Under the front of our robot's base hang two motors and a circuit board. They need a floor below them.

Take the base's centre as origin, front at -y, heights from the ground. Four 8 mm square posts end at 21 mm height, with M4 threads, at (±34, -130) and (±25, -30). The floor closes off their ends. The lowest motor ends at 30 mm. The board stands upright across x = ±60, from y = -40 to -41.6, and its lower edge is at 25.5 mm.

The two front wheel units turn endlessly about vertical axes at (±112.6, -65), and each sweeps a radius of 44.5 mm. Battery trays begin behind y = -10. Stay within 155 mm of the centre, and keep everything, screw heads included, at least 14 mm off the ground.

Normally it carries nothing. Set down on an obstacle, it may take the whole loaded robot, 202 N. Ten a year, for dry floors.

A flat plate is enough, and its outline is set by what moves beside it. I laser-cut it from 3 mm 6061-T6, tumble it and anodise it.

The front edge follows a 150 mm radius. Each side has a bay of 47 mm radius about the wheel's steering axis, 2.5 mm beyond the swept circle. The main part stops at y = -36. From there a tongue 70 mm wide runs back to y = -22, just far enough to take the rear posts. Corners are rounded by 4 mm.

The circuit board sets where the main part stops, which is 4 mm behind the board. If it stopped at y = -44, about 25 mm of the board on each side would hang behind its edge, with no floor below them.

If the robot is set down on something midway between the posts, the span is 100 mm and the plate is about 136 mm wide there. The bending stress is 202 × 100 / 4 / (136 × 3² / 6) = 25 MPa, far below yield.

The underside lies at 18 mm. M4 button heads 2.2 mm high still leave 15.8 mm to the ground. Four 4.5 mm holes take the screws.

CAD program (CadQuery, mm):

```python
"""Floor plate. Its underside is on z = 0, which is 18 mm above the ground; x and y run from the base's centre."""

import math
import cadquery as cq

CLEAR = {3: 3.4, 4: 4.5, 5: 5.5}


def polar(radius, angle):
    """A point in plan; angles run from the front (-y) toward +x."""
    return radius * math.sin(math.radians(angle)), -radius * math.cos(math.radians(angle))


def circle_of(radius, angles, centre=(0, 0)):
    return [(centre[0] + x, centre[1] + y) for x, y in (polar(radius, a) for a in angles)]


FLOOR_T = 3
FLOOR_R = 150
FLOOR_W = 170
FLOOR_BACK = -36  # 4 mm behind the circuit board
FLOOR_TONGUE = (70, 28)  # centred on FLOOR_BACK; its rear half reaches under the rear posts
LEG_R, LEG_ANGLES = 130, (-60, 60, 180)
WHEEL_SWEEP = 47
LEGS = circle_of(LEG_R, LEG_ANGLES)
PANEL_POST_X = 34
PANEL_POST_Y = -130
BOARD_POST_X, BOARD_POST_Y = 25, -30  # leaves 45 mm for plugs and fingers between the motors and the circuit board
PANEL_POSTS = [(side * x, y) for x, y in ((PANEL_POST_X, PANEL_POST_Y), (BOARD_POST_X, BOARD_POST_Y)) for side in (-1, 1)]

front = cq.Workplane("XY").center(0, FLOOR_BACK - FLOOR_R / 2).rect(FLOOR_W, FLOOR_R).extrude(FLOOR_T)
tongue = cq.Workplane("XY").center(0, FLOOR_BACK).rect(*FLOOR_TONGUE).extrude(FLOOR_T)
wheel = cq.Workplane("XY").center(*LEGS[1]).circle(WHEEL_SWEEP).extrude(FLOOR_T)

result = (
    cq.Workplane("XY")
    .circle(FLOOR_R)
    .extrude(FLOOR_T)
    .intersect(front)
    .union(tongue)
    .cut(wheel)
    .cut(wheel.mirror("YZ"))
    .edges("|Z")
    .fillet(4)
    .faces(">Z")
    .workplane(origin=(0, 0, 0))
    .pushPoints(PANEL_POSTS)
    .hole(CLEAR[4])
)
```
